Beside each arm of a spraying drone ride two motor controllers, back to back, and this piece holds them on the 58 mm arm tube and closes their cable space against spray. Measured inward from the rotor's axis and sideways from the tube's, the cases, 160 x 78 mm, are centred at 190 and 67.5 mm, one above and one below, with four M4 through both on 166 x 62 mm and a 2 mm gasket under each that wants squeezing by a fifth; cables come out of a tube slot 24 mm wide, from 194 to 262 mm, and three thick motor leads leave each controller toward the rotor. A half shell closes round the tube's far side from 66 to 292 mm, with screws 36 mm above and below the axis at 88, 146, 204 and 262 mm. It carries the controllers' weight and vibration; 80,000 a year.

I let the controllers be the lids. The bracket is then just an open frame between them, joined to half a sleeve, and moulds in one piece of PA6-GF30 with a single slide from the tube's side.

The sleeve is 3 mm thick and stops 0.5 mm short of the middle, so that the screws clamp the tube. Its eight bosses take tapping screws directly. A slot in the sleeve matches the one in the tube, and the looms pass straight into the frame without coming outside.

The frame's rim stands 15 mm above and below the middle, which gives the plugs and heavy wires about 33 mm between the cases. Four 10 mm posts rise 1.6 mm above each rim. The cases stop on them, so the 2 mm gasket is squeezed by a fifth, as long as the bolts are held to 1 N m beyond the nut's own drag. Each post keeps only about 32 mm2 of its top, clear of the gasket: 1 N m pulls some 1.25 kN and presses it with 39 MPa, but the 3 N m that a steel M4 can take would press it with about 117 MPa and crush moist nylon. Notches at the outer end let the motor leads out, and are filled with sealant after wiring.

The part in build123d (millimetres):

```python
"""Controller bracket. Half a sleeve, with the frame that both controllers close. Its cable ways are filled with sealant after wiring, which is left out"""

import math
from build123d import *

TUBE_D = 58
ESC_X, ESC_Y, ESC_L, ESC_W, BRACKET_H = -190, 67.5, 160, 78, 15
GASKET_GAP = 1.6
SLEEVE_X, SLEEVE_WALL, SLEEVE_EAR = (-292, -66), 3, 43
CUT, KEEP = Mode.SUBTRACT, Mode.INTERSECT
Z = Vector(0, 0, 1)
ALONG_X = Plane.YZ  # sketches in (y, z), heights along x
ALONG_Y = Plane.ZX  # sketches in (z, x), heights along y
SIDES = (-1, 1)


def tan(angle):
    return math.tan(math.radians(angle))


def corners(u, v, centre=(0, 0)):
    return [(centre[0] + a * u, centre[1] + b * v) for a, b in ((-1, -1), (1, -1), (1, 1), (-1, 1))]


def outline(points, r=0):
    """A polygon with rounded corners."""
    turn = sum(a[0] * b[1] - a[1] * b[0] for a, b in zip(points, [*points[1:], points[0]]))
    with BuildSketch(mode=Mode.PRIVATE) as sketch:
        Polygon(*(points if turn > 0 else points[::-1]), align=None)
        if r:
            fillet(sketch.vertices(), r)
    return sketch.sketch.face()


def rect(u0, u1, v0, v1, r=0):
    return outline([(u0, v0), (u1, v0), (u1, v1), (u0, v1)], r)


def pad(sketch, start, end, draft=0, on=Plane.XY, mode=Mode.ADD):
    """Extrudes a sketch from one height to another; it narrows by the draft on the way."""
    if draft:
        far = Face(sketch.outer_wire().offset_2d(-abs(end - start) * tan(draft), Kind.INTERSECTION))
        solid = loft([sketch, Pos(0, 0, end - start) * far], ruled=True, mode=Mode.PRIVATE)
    else:
        solid = extrude(sketch, end - start, dir=Z, mode=Mode.PRIVATE)
    add([plane.offset(start) * solid.solid() for plane in (on if isinstance(on, list) else [on])], mode=mode)


def of_revolution(profile):
    return revolve(Face(Wire.make_polygon([(r, 0, z) for r, z in profile])), Axis.Z, mode=Mode.PRIVATE).solid()


def posts(places, d, start, end, draft=0, on=Plane.XY, mode=Mode.ADD):
    """Round bosses or holes, d across at their start."""
    boss = of_revolution([(0, start), (d / 2, start), (d / 2 - abs(end - start) * tan(draft), end), (0, end)])
    add([on.location * Pos(*at) * boss for at in places], mode=mode)


def post(d, start, end, draft=0, on=Plane.XY, mode=Mode.ADD):
    posts([(0, 0)], d, start, end, draft, on, mode)


def block(x0, x1, y0, y1, z0, z1, mode=Mode.ADD):
    pad(rect(x0, x1, y0, y1), z0, z1, mode=mode)


def half_round(d, x0, x1):
    """Half a cylinder along x that lies on z = 0, with draft on its ends."""
    with BuildPart(mode=Mode.PRIVATE) as part:
        post(d, x0, x1, on=ALONG_X)
        pad(rect(x0, x1, -d, d), 0, d, 2, mode=KEEP)
    return part.part


LOOM_SLOT = (ESC_X - 72, ESC_X - 4, 11)  # from, to, half its height
ESC_BOLTS = corners(ESC_L / 2 + 3, ESC_W / 2 - 8)
SLEEVE_BOLTS = [(SLEEVE_X[0] + 30 + 58 * k, side * (SLEEVE_EAR - 7)) for k in range(4) for side in SIDES]
SLEEVE_GAP, SLEEVE_FLANGE, SLEEVE_BOSS = 0.5, 4.5, 9.5

r, centre = TUBE_D / 2, Plane((ESC_X, ESC_Y, 0))
with BuildPart() as part:
    for way in SIDES:
        add(Rot(90 - 90 * way, 0, 0) * half_round(TUBE_D + 2 * SLEEVE_WALL, *SLEEVE_X))
        pad(rect(*SLEEVE_X, -20, SLEEVE_FLANGE + 0.45), 0, way * SLEEVE_EAR, 0.7)
        pad(rect(-ESC_L / 2, ESC_L / 2, -ESC_W / 2 - 9, ESC_W / 2, 6), 0, way * BRACKET_H, 1, centre)
        posts(ESC_BOLTS, 10, 0, way * (BRACKET_H + GASKET_GAP), 1, centre)  # the case stops on these
        pad(outline(corners(ESC_L / 2 + 1.5, ESC_W / 2 - 2)), way * (BRACKET_H + GASKET_GAP), way * BRACKET_H, 1, centre, CUT)
        for x, _ in SLEEVE_BOLTS[::2]:
            pad(rect(x - 4.3, x + 4.3, -20, SLEEVE_BOSS), 0, way * SLEEVE_EAR, 0.7)
    block(-400, 0, -60, SLEEVE_GAP, -60, 60, CUT)
    post(2 * r, -400, 0, on=ALONG_X, mode=CUT)
    for way in SIDES:
        pad(outline(corners(ESC_L / 2 - 3, ESC_W / 2 - 3), 4), way * BRACKET_H, 0, 1, centre, CUT)
        pad(rect(ESC_L / 2 - 8, ESC_L / 2 + 8, -17, 13), way * BRACKET_H, way * 2, 3, centre, CUT)  # phase leads
        posts(ESC_BOLTS, 5, way * (BRACKET_H + GASKET_GAP), 0, 1, centre, CUT)
    pad(rect(-LOOM_SLOT[2] - 0.5, LOOM_SLOT[2] + 0.5, *LOOM_SLOT[:2], 6), 20, 40, 2, ALONG_Y, CUT)
    posts([(z, x) for x, z in SLEEVE_BOLTS], 3.3, 0, SLEEVE_BOSS, on=ALONG_Y, mode=CUT)

result = part.part
```
